The start button of a household robot sits in its top cover and works a small switch on a circuit board well below. A lamp on the board must show through it.

Heights are above the floor, in mm; everything is centred on the button's axis.

- Cover plate: z 75 to 78, with an opening that is a rounded square, 20.6 wide at the bottom and 20.7 at the top. The button ends flush with it and must not come out.
- Shell below: a pocket 24.4 wide with its floor at z 72.4, then a round hole of 7.2 down to z 66.
- Switch: plunger of 3.5 diameter, top at z 63.6, 2 N, 1 mm of travel.
- It must not jam when pressed at a corner.
- 300,000 a year.

Light has to pass and fingers press it daily, so it is moulded in white polycarbonate.

The cap is a rounded square of 20, with 0.3 of play on each side at the cover's underside. A flange of 23, 1.2 thick, sits under the cover and keeps the button in. Pressed by 1 mm, it still clears the pocket's floor by 0.4. The cap is hollow, with a top of 1.8, to avoid a thick lump that would sink.

A stem of 6.6 runs down to z 61.6, guided with 0.3 to 0.4 of play by the shell's 7.2 hole. That hole is only 6.4 long, and alone would let the stem tilt by almost 7°. Its foot has a socket of 3.8, 2 deep, that drops over the plunger and centres on it. Above the socket a 3 mm hole goes on up to the cap and keeps the stem's wall near the cap's 1.8. The lamp's light rises through that wall.

When a corner is pushed, the cap's edge in the cover and the socket on the plunger stop the tilt at about 2°: 0.3 + 0.15 of play over a height of 13.4. This lowers the flange's corner, 12.3 from the axis, by 0.4, which is all that is left above the pocket's floor at full travel. With any play of the plunger in its switch, the corner as drawn lands before the switch has its 1 mm. Before the button is made, the flange must be thinned from below to 0.8, with its underside at z 74.2; that leaves 0.4 under the tilted corner.

The model, in CadQuery:

```python
"""Button."""

import math
import cadquery as cq

DRAFT = 0.6
DECK_Z = 75
TOP_Z = 78
BUTTON_W = 20
BUTTON_STEM, PLUNGER_D, PLUNGER_H = 6.6, 3.5, 7
BOARD_Z, BOARD_T = 55, 1.6


def polar(r, angle, at=(0, 0)):
    return at[0] + r * math.cos(math.radians(angle)), at[1] + r * math.sin(math.radians(angle))


def turned(point, turn):
    (x, y), (c, s) = point, polar(1, turn)
    return x * c - y * s, x * s + y * c


def squircle(width, z, inset=0):
    """A rounded square of eight arcs: the shape of cap, flange and hollow."""
    half = width / 2
    corner, centre = 0.68 * half, 0.276 * half
    side = ((half - centre) ** 2 + centre**2 - corner**2) / (2 * (half - centre - corner))
    angle = math.degrees(math.atan2(centre, centre - half + side))
    x, y = polar(side - inset, angle, (half - side, 0))
    arcs = [((half - inset, 0), (x, y)), (polar(corner - inset, 45, (centre, centre)), (y, x))]
    outline = cq.Workplane("XY", origin=(0, 0, z)).moveTo(x, -y)
    for turn in range(0, 360, 90):
        for middle, end in arcs:
            outline = outline.threePointArc(turned(middle, turn), turned(end, turn))
    return outline.close().val()


def prism(width, z0, z1, draft):
    """The squircle lies at z0, and the solid narrows by the draft toward z1."""
    inset = (z1 - z0) * math.tan(math.radians(draft))
    return cq.Workplane(obj=cq.Solid.makeLoft([squircle(width, z0), squircle(width, z1, inset)], True))


foot = BOARD_Z + BOARD_T + PLUNGER_H - 2
ceiling = TOP_Z - 1.8
shoulder = foot + 2
slope = math.tan(math.radians(DRAFT))

# stem and light guide
stem = (
    cq.Workplane("XZ")
    .polyline(
        [
            (BUTTON_STEM / 2, ceiling),
            (BUTTON_STEM / 2 - (ceiling - foot) * slope, foot),
            ((PLUNGER_D + 0.3) / 2, foot),  # sits over the switch's plunger
            ((PLUNGER_D + 0.3) / 2, shoulder),
            (3 / 2 - (shoulder - foot) * slope, shoulder),
            (3 / 2 - (ceiling - foot) * slope, ceiling),
        ]
    )
    .close()
    .revolve(360, (0, 0, 0), (0, 1, 0))
)

button = (
    prism(BUTTON_W, DECK_Z, TOP_Z - 0.4, 2)
    .union(prism(BUTTON_W - 0.12, TOP_Z - 0.4, TOP_Z, 35))
    .union(prism(BUTTON_W + 3, DECK_Z - 1.2, DECK_Z, 2))  # flange under the cover
    .cut(prism(BUTTON_W - 3.4, DECK_Z - 1.2, ceiling, 2))
    .union(stem)
)

result = button
```
